This part joins a pressed propeller to a motor shaft. Datum: the front face of the propeller's disc, on the axis; z points forward, away from the motor.

The disc is aluminium, 1 mm thick, with a 12.1 mm hole, and is flat out to 13 mm radius. The shaft is plain, 2 mm across, and comes from behind; its end must finish at z = -4, because that sets the blades' distance from the parts behind them. Screw heads on the motor's bracket reach forward to z = -13.4, from 6 mm radius outwards. Don't touch them.

Torque is about 2 mN m at up to 1,400 rpm. The propeller must run true and never work loose, but a repairer should be able to take the rotor off the shaft. Surroundings are warm and dry. Quantity: 120,000 a year, two per fan.

Running true decides the process: the bore's pilot and the propeller's seat are turned in one chucking, from 6061-T4 bar. That temper is soft enough to stake. The 12 mm spigot passes through the disc and is rolled out to 13.4 mm behind it, squeezing the disc against a 16 mm shoulder. This joint is permanent.

The shaft joint comes apart. An M3 cross thread in the 10 mm tail takes a set screw, with about 4 mm of wall for its thread.

The bore is reamed to 2.03 mm for a close sliding fit, and a 2.8 mm mouth guides the shaft in. It is 7.5 mm deep from the tail's end at z = -11.5, so the shaft bottoms at z = -4 without a gauge; the 1.8 mm pilot beyond is too small for it to enter. The tail stops 1.9 mm short of the screw heads.

The part in FreeCAD (millimetres):

```python
"""Hub."""

import FreeCAD as App
import Part
from FreeCAD import Vector

M3 = 3
BLADE_T = 1
HUB_D, HUB_L, HUB_CHAMFER = 16, 9, 0.6
SPIGOT_D = 12
STAKE_D = 13.4
STAKE_H = 0.8
TAIL_D, TAIL_L = 10, 11.5
BORE_D, BORE_L, BORE_MOUTH = 2.03, 7.5, 2.8  # the 2 mm shaft bottoms in the reamed bore, which sets the blades' clearance
PILOT_D, PILOT_L = 1.8, 8.2
SET_SCREW_Z = -7.5
stake_d = STAKE_D
stake_h = STAKE_H

body = Part.makeCylinder(HUB_D / 2, HUB_L - HUB_CHAMFER)
chamfer = Part.makeCone(
    HUB_D / 2, HUB_D / 2 - HUB_CHAMFER, HUB_CHAMFER, Vector(0, 0, HUB_L - HUB_CHAMFER)
)
spigot = Part.makeCylinder(SPIGOT_D / 2, BLADE_T, Vector(0, 0, -BLADE_T))
stake = Part.makeCylinder(stake_d / 2, stake_h, Vector(0, 0, -BLADE_T - stake_h))
tail = Part.makeCylinder(TAIL_D / 2, TAIL_L - BLADE_T - stake_h, Vector(0, 0, -TAIL_L))
hub = body.multiFuse([chamfer, spigot, stake, tail]).removeSplitter()

tail_end = Vector(0, 0, -TAIL_L)
bore = Part.makeCylinder(BORE_D / 2, BORE_L, tail_end)
mouth = Part.makeCone(BORE_MOUTH / 2, 0, BORE_MOUTH / 2, tail_end)
pilot = Part.makeCylinder(PILOT_D / 2, PILOT_L, tail_end)
hub = hub.cut(bore).cut(mouth).cut(pilot)

set_screw = Part.makeCylinder(
    M3 / 2, 2 * TAIL_D, Vector(-TAIL_D, 0, SET_SCREW_Z), Vector(1, 0, 0)
)

result = hub.cut(set_screw)
Part.show(result)
```
